Needed: the first gear of a small solar drive, fixed on the motor's shaft. Datum: the motor's front boss face, on the shaft axis.

- Shaft: plain steel, 2.0 mm, standing 5 mm out of the boss.
- Mating gear: 24 teeth, module 0.5, 20° pressure angle, teeth shifted by −0.4 module; axis 8.0 mm away; face from 0.3 to 1.5 mm above the datum.
- Ratio 3:1.
- It must not rub on the boss, and must stay within 4.5 mm of it.
- It has to pass a 6.3 mm hole after it is fitted.
- Torque 0.2 mN m at 720 rpm, 0.69 mN m stalled.
- Fitted at home with simple tools; no glue near the bearing.
- No oil, up to 50 °C.
- 5,000 a year.

A ratio of 3:1 against 24 teeth means 8 teeth. So few would be badly undercut, so the profile is shifted by +0.4 module, the counterpart of the mating gear. That thickens the roots and keeps the 8 mm centres. The tips measure 5.3 mm across and pass the 6.3 mm hole.

Acetal runs dry and can stretch over a shaft. Injection moulding makes teeth and bore together.

The bore is 1.95 mm, so friction alone drives the gear, and a 0.3 mm lead-in centres it on the shaft. The hub is only 0.6 mm thick under the teeth and stretches 0.05 / 1.95 = 2.6 %. The bore must be moulded and gauged to between 1.91 and 1.975 mm: a wider one may slip, and the narrowest stretches 0.09 / 1.91 = 4.7 %. Whether the grip lasts at 50 °C has to be tested.

At stall the tooth force is 0.69 / 2 = 0.35 N, which is slight. The gear is 2 mm long for a 1.2 mm mating face. This gives the bore more grip and keeps the full face in mesh if the pinion is pressed a little too deep.

The model, in CadQuery:

```python
"""Pinion. z = 0 is the end with the lead-in; it faces the motor and sits 0.3 mm above the boss face, the brief's datum."""

import math
import cadquery as cq

SHAFT_GRIP = 0.05
LEAD_IN = 0.3
MODULE, PRESSURE_ANGLE, BACKLASH, ROOT_R = 0.5, 20, 0.1, 0.15
PINION_TEETH = 8
PINION_SHIFT, PINION_ADDENDUM = 0.4, 0.9  # the wheels take the opposite shift
PINION_FACE = 2
MOTOR_SHAFT_D = 2


def polar(r, degrees):
    angle = math.radians(degrees)
    return cq.Vector(r * math.cos(angle), r * math.sin(angle), 0)


def plain_bore(diameter, depth):
    """A bore up from z = 0, with a lead-in."""
    r = diameter / 2
    return (
        cq.Workplane("XZ")
        .polyline([(0, 0), (r + LEAD_IN, 0), (r, LEAD_IN), (r, depth), (0, depth)])
        .close()
        .revolve(360, (0, 0), (0, 1))
    )


def involute_gear(teeth, shift=0, addendum=1, dedendum=1.25):
    """Outline of a spur gear with a tooth on +x; it gives half of the mesh's backlash."""
    alpha = math.radians(PRESSURE_ANGLE)
    pitch = MODULE * teeth / 2
    base, root, tip = pitch * math.cos(alpha), pitch + MODULE * (shift - dedendum), pitch + MODULE * (shift + addendum)
    thickness = MODULE * (math.pi / 2 + 2 * shift * math.tan(alpha)) - BACKLASH / 2

    def half_angle(r):
        roll = math.acos(min(base / r, 1))
        return math.degrees(thickness / (2 * pitch) + math.tan(alpha) - alpha - math.tan(roll) + roll)

    def arc(r, start_angle, end_angle):
        middle_angle = (start_angle + end_angle) / 2
        return cq.Edge.makeThreePointArc(polar(r, start_angle), polar(r, middle_angle), polar(r, end_angle))

    start, step = max(base, root + ROOT_R), 360 / teeth
    foot = half_angle(start) + math.degrees(ROOT_R / root)
    radii = [start + (tip - start) * (k / 4) ** 1.5 for k in range(5)]
    edges = []
    for middle in (k * step for k in range(teeth)):
        sides = []
        for way in (-1, 1):
            flank = middle + way * half_angle(start)
            side = [cq.Edge.makeSpline([polar(r, middle + way * half_angle(r)) for r in radii])]
            if root + ROOT_R < start:
                side.append(cq.Edge.makeLine(polar(root + ROOT_R, flank), polar(start, flank)))
            side.append(
                cq.Edge.makeTangentArc(polar(root + ROOT_R, flank), polar(-1, flank), polar(root, middle + way * foot))
            )
            sides.append(side)
        edges += sides[0][::-1]
        edges.append(arc(tip, middle - half_angle(tip), middle + half_angle(tip)))
        edges += sides[1]
        edges.append(arc(root, middle + foot, middle + step - foot))
    return cq.Wire.assembleEdges(edges)


teeth = involute_gear(PINION_TEETH, PINION_SHIFT, PINION_ADDENDUM)
bore = plain_bore(MOTOR_SHAFT_D - SHAFT_GRIP, PINION_FACE)

result = cq.Workplane("XY").add(teeth).toPending().extrude(PINION_FACE).cut(bore)
```
